- Closes the front of an electric prosthetic forearm and carries its battery, so both come off together.
- Datum: x runs from the elbow axis to the hand, z up from the same axis.
- Opening in the forearm: x 43.8 to 154.2, 44.4 wide. The forearm's curved skin, about 10 above the elbow axis, must run on without a step.
- Battery: 72 × 33 × 18 mm, 85 g, centred at x = 107.5, from z = -12.5 to 5.5.
- Two 7 mm posts with M3 threads stand on the centreline: at x = 66 with the top at z = 4.5, and at x = 149 with the top at 3.5. The second runs on toward the hand, 7 wide, and joins the forearm's skin beyond the opening.
- With the elbow bent 135°, the upper arm's 67 mm round comes down over the elbow end.
- Worn daily, with sweat and knocks. 10 a year.

The outside is a piece of the forearm's free-form skin. At ten a year a mould can't pay, so the case is sintered in PA12 with a 2 mm wall. With the battery at the brief's height, the wall would thin over its long edges toward the hand, to 1.0 mm at the last corners, which is too little between knocks and a lithium pack. So the battery and its pocket sit 1.2 mm lower, from z = -13.7 to 4.3; that keeps the wall there at 2 mm. The forearm's designer is asked to allow for the pack at this height, and to lay the leads under its hand end 1.2 mm lower too.

A frame round the battery, with 0.2 mm play and 1.2 mm walls, surrounds the upper 8.8 mm of the pack. The pack bears on a ledge about 5 wide, with a 2 mm recess inside it. The frame only keeps the pack in place sideways; silicone on the ledge holds it in the case, or it would drop out as the case comes off. The edge of the cover is 0.2 smaller than the opening all round. A 1.4 mm lip hangs from it and keeps the cover from shifting sideways; it parts where the hand-end post stands.

Both screws sit just beyond the battery's ends, with 3.5 mm of plastic under their sunk heads. The elbow end is hollowed to a 68.6 mm round, which leaves 0.8 mm to the bent upper arm.

CAD program (build123d, mm):

```python
"""Battery case."""

import functools
import math
from build123d import *

RIGHT, LEFT = -1, 1
ELBOW_FORWARD = {RIGHT: 0, LEFT: 3}  # elbow axis ahead of the upper arm's axis
FOREARM = {RIGHT: 227, LEFT: 250}  # elbow axis to wrist face
CLEARANCE = {2: 2.4, 2.5: 2.9, 3: 3.4, 4: 4.5, 5: 5.5}
PRINT_PLAY = 0.2  # a side, round what goes into a printed piece
BAND_D = 67
POWERED_RANGE = (0, 135)
HOUSING_R = 28.5
HOUSING_TOP = -30
HOUSING_FRONT = -22
HEEL_R = 6
STOP_ROD_AT = (30.5, 10.6)
STOP_ROD_D = 6
FOREARM_ROWS = {LEFT: [(0, -33.5, 33.5, -23.5, 17, 3.2), (52, -33, 33, -32, 11, 3.2), (90, -30.5, 30.5, -35, 10.5, 3), (130, -27.5, 27.5, -36, 10, 2.6), (180, -24.5, 24.5, -36, 9.5, 2.1),
                       (220, -23, 23, -35.5, 9.5, 2), (250, -22.5, 22.5, -35.5, 9.5, 2)],
                RIGHT: [(16, -31.5, 31.5, -27, 19, 3), (62, -31.5, 31.5, -31, 19, 2.9), (110, -29.5, 29.5, -32, 20, 2.3), (170, -26.5, 26.5, -29, 23, 2), (205, -25.2, 25.2, -25.5, 25, 2), (223, -25, 25, -25, 25, 2)]}
FOREARM_WALL, SWING_PLAY, SCOOP_FLOOR, SCOOP_END = 2, 0.8, -2, 47
EAR_IN = 29.3
HATCH, HATCH_R, HATCH_POST_D, HATCH_SCREWS = (154, 22, -4.5), 8, 7, [(66, 4.5, 8), (149, 3.5, 7)]  # its end, half width, foot; screws: x, the post's top, the head's seat
HATCH_LIP, HATCH_LIP_GAP = 1.4, 20  # a lip hangs from the cover's rim, and parts at the front post
PACK, PACK_AT = (72, 33, 18), (107.5, 0, -13.7)  # 12.2 Wh in 43 cm3; so low that 2 of wall stay over its long edges
HATCH_FROM = 44
ADD, CUT, KEEP = Mode.ADD, Mode.SUBTRACT, Mode.INTERSECT


def facing(origin, way, x=None):
    """A plane at origin that looks along way."""
    return Plane(origin, z_dir=way) if x is None else Plane(origin, x_dir=x, z_dir=way)


def level(z, up=1):
    """The plane at height z; looking down, its y is reversed."""
    return Plane((0, 0, z), x_dir=(1, 0, 0), z_dir=(0, 0, up))


def polar(r, angle):
    return r * math.cos(math.radians(angle)), r * math.sin(math.radians(angle))


def both(corners):
    """An outline that is symmetric about x, from its half at +y."""
    return [*corners, *((c[0], -c[1], *c[2:]) for c in reversed(corners) if c[1])]


def path(corners, closed=True):
    """Edges through corners (x, y); a third number rounds that corner, a negative one chamfers it."""
    points, stops = [Vector(c[0], c[1]) for c in corners], []
    for k, (c, p) in enumerate(zip(corners, points)):
        size = c[2] if len(c) > 2 else 0
        if not size:
            stops.append((p, None, p))
            continue
        back, on = (points[k - 1] - p).normalized(), (points[(k + 1) % len(points)] - p).normalized()
        half = math.acos(back.dot(on)) / 2
        leg = size / math.tan(half) if size > 0 else -size
        stops.append((p + back * leg, p + (back + on).normalized() * (size / math.sin(half) - size) if size > 0 else None, p + on * leg))
    edges = []
    for k, (a, mid, b) in enumerate(stops):
        if (a - b).length > 1e-6:
            edges.append(Edge.make_three_point_arc(a, mid, b) if mid is not None else Edge.make_line(a, b))
        to = stops[(k + 1) % len(stops)][0]
        if (closed or k < len(stops) - 1) and (to - b).length > 1e-6:
            edges.append(Edge.make_line(b, to))
    return edges


def outline(corners):
    face = Face(Wire(path(corners)))
    return face if face.normal_at().Z > 0 else -face


def oblong(x0, x1, y0, y1, r=0):
    return outline([(x0, y0, r), (x1, y0, r), (x1, y1, r), (x0, y1, r)])


def disc(d, x=0, y=0):
    return Face(Wire.make_circle(d / 2, Plane((x, y, 0))))


def prism(faces, plane, depth, mode=ADD):
    """Extrudes a sketch, or several, from plane."""
    for face in faces if isinstance(faces, list) else [faces]:
        extrude(plane * face, amount=abs(depth), dir=plane.z_dir * math.copysign(1, depth), mode=mode)


def layer(faces, low, high, mode=ADD):
    prism(faces, level(low), high - low, mode)


def lathe_section(profile):
    """The half section of a profile given as (diameter, z) corners."""
    return outline([(c[0] / 2, *c[1:]) for c in profile])


def holes(plane, spots, profile):
    """Cuts the same hole, given as (diameter, depth) corners from its mouth down, at each spot of a face."""
    shape = [(0, -profile[0][1]), *((d, -depth) for d, depth in profile)] + [(0, -profile[-1][1])] * bool(profile[-1][0])
    one = Solid.revolve(Plane.XZ * lathe_section(shape), 360, Axis.Z)
    add([one.moved(plane.location * Location((x, y, 0))) for x, y in spots], mode=CUT)


def smooth_rows(rows, count):
    """count rows at even steps, on curves that pass through the given ones and never overshoot them."""
    steps = [math.hypot(b[0] - a[0], max(abs(v - u) for u, v in zip(a[1:5], b[1:5]))) for a, b in zip(rows, rows[1:])]
    rates = [[(v - u) / h for u, v in zip(a, b)] for a, b, h in zip(rows, rows[1:], steps)]
    slopes = [rates[0], *([2 * p * q / (p + q) if p * q > 0 else 0 for p, q in zip(a, b)] for a, b in zip(rates, rates[1:])), rates[-1]]
    out = []
    for i in range(count):
        s, k = i * sum(steps) / (count - 1), 0
        while k < len(steps) - 1 and s > steps[k]:
            s, k = s - steps[k], k + 1
        t, h = s / steps[k], steps[k]
        out.append([(1 + 2 * t) * (1 - t) ** 2 * a + t * (1 - t) ** 2 * h * p + t * t * (3 - 2 * t) * b + t * t * (t - 1) * h * q
                    for a, b, p, q in zip(rows[k], rows[k + 1], slopes[k], slopes[k + 1])])
    return out


def full_round(angle, n):
    """A point of a unit superellipse: n is 2 for a circle, 3 for a full section, 6 for nearly a square."""
    c, s = polar(1, angle)
    r = (abs(c) ** n + abs(s) ** n) ** (-1 / n)
    return r * c, r * s


def sculpted(rows, wall=0, count=16):
    """A smooth solid along x through rows (x, y0, y1, z0, z1, n); with wall, the room inside it, which runs 1 past both ends."""
    rows, wires = smooth_rows(rows, count), []
    for k, (x, y0, y1, z0, z1, n) in enumerate(rows):
        a, b = rows[max(k - 1, 0)], rows[min(k + 1, count - 1)]
        y0, y1, z0, z1 = (v + sign * wall * math.hypot(1, (b[i] - a[i]) / (b[0] - a[0])) for i, (v, sign) in enumerate(zip((y0, y1, z0, z1), (1, -1, 1, -1)), 1))
        x += bool(wall) * ((k == count - 1) - (k == 0))
        points = [Vector(x, (y0 + y1 + u * (y1 - y0)) / 2, (z0 + z1 + v * (z1 - z0)) / 2) for u, v in (full_round(-67.5 + 22.5 * i, n) for i in range(16))]
        wires.append(Wire([Edge.make_spline(points, periodic=True, parameters=list(range(17)))]))
    return Solid.make_loft(wires)


def placed(plane):
    return plane.location


ALONG_X = facing((0, 0, 0), (1, 0, 0), (0, 1, 0))  # a turned piece's z laid along x
ALONG_Y = facing((0, 0, 0), (0, 1, 0), (1, 0, 0))  # and along y, which leaves its y along -z
TO_X = placed(ALONG_X)


def centred(length, width, r=0):
    return oblong(-length / 2, length / 2, -width / 2, width / 2, r)


HEEL = STOP_ROD_AT[0] - STOP_ROD_D / 2 - 0.1  # the stop rod meets it just past the straight arm


def housing_outline(play=0):
    r, corner = HOUSING_R + play, Vector(HOUSING_TOP - play, HOUSING_FRONT - play)
    touch = polar(r, math.degrees(math.atan2(corner.Y, corner.X) + math.acos(r / corner.length)))
    return disc(2 * r) + outline([(corner.X, corner.Y, 2), touch, (0, 0), (HEEL + play, 0), (HEEL + play, r, HEEL_R), (corner.X, r, 2)])


def arm_room(side, bend, d, start):
    """The upper arm's round at full bend, in the forearm's frame."""
    plane = Plane(Rot(0, bend, 0) * Pos(start, 0, -ELBOW_FORWARD[side]) * TO_X)
    return Solid.make_cylinder(d / 2, 120, plane.offset(-120))


@functools.cache
def left_forearm_body(wall=0):
    """The forearm as one solid, scooped for the bent arm; with wall, the room inside it."""
    with BuildPart() as body:
        add(sculpted(FOREARM_ROWS[LEFT], wall))
        add(arm_room(LEFT, POWERED_RANGE[1], BAND_D + 2 * (SWING_PLAY + wall), HOUSING_TOP - 0.2 + wall), mode=CUT)
        layer(oblong(-40, SCOOP_END + wall, -EAR_IN - wall, EAR_IN + wall), SCOOP_FLOOR - wall * 1.25, 40, CUT)
        if not wall:
            for bend in POWERED_RANGE:
                prism(Rot(0, 0, bend) * housing_outline(SWING_PLAY + 0.1 * bool(bend)), ALONG_Y.offset(-EAR_IN), 2 * EAR_IN, CUT)
    return body.part


def hatch_outline(play=0):
    end, half, _ = HATCH
    return outline(both([(HATCH_FROM - play, half + play), (end + play, half + play, HATCH_R + play)]))


pack = lambda play: Pos(PACK_AT[0], 0) * centred(PACK[0] + 2 * play, PACK[1] + 2 * play, 2 + play)
lips = hatch_outline(1) - hatch_outline(-HATCH_LIP) - centred(2 * FOREARM[LEFT], HATCH_LIP_GAP)
with BuildPart() as room:
    add(left_forearm_body(FOREARM_WALL))
    layer([pack(1.4), *lips.faces()], PACK_AT[2] + PACK[2] / 2, 30, CUT)
    for x, top, _ in HATCH_SCREWS:
        layer(disc(HATCH_POST_D + 2, x, 0), top, 30, CUT)
with BuildPart() as case:
    add(left_forearm_body())
    layer(hatch_outline(), HATCH[2], 40, KEEP)
    add(room.part, mode=CUT)
    layer(pack(PRINT_PLAY), PACK_AT[2], PACK_AT[2] + PACK[2], CUT)
    layer(Pos(PACK_AT[0], 0) * centred(PACK[0] - 10, PACK[1] - 10, 3), PACK_AT[2], PACK_AT[2] + PACK[2] + 2, CUT)
    for x, top, head in HATCH_SCREWS:
        holes(level(30), [(x, 0)], [(6.3, 0), (6.3, 30 - head), (CLEARANCE[3], 30 - head), (CLEARANCE[3], 30 - top), (HATCH_POST_D + 0.6, 30 - top), (HATCH_POST_D + 0.6, 40)])

result = case.part
```
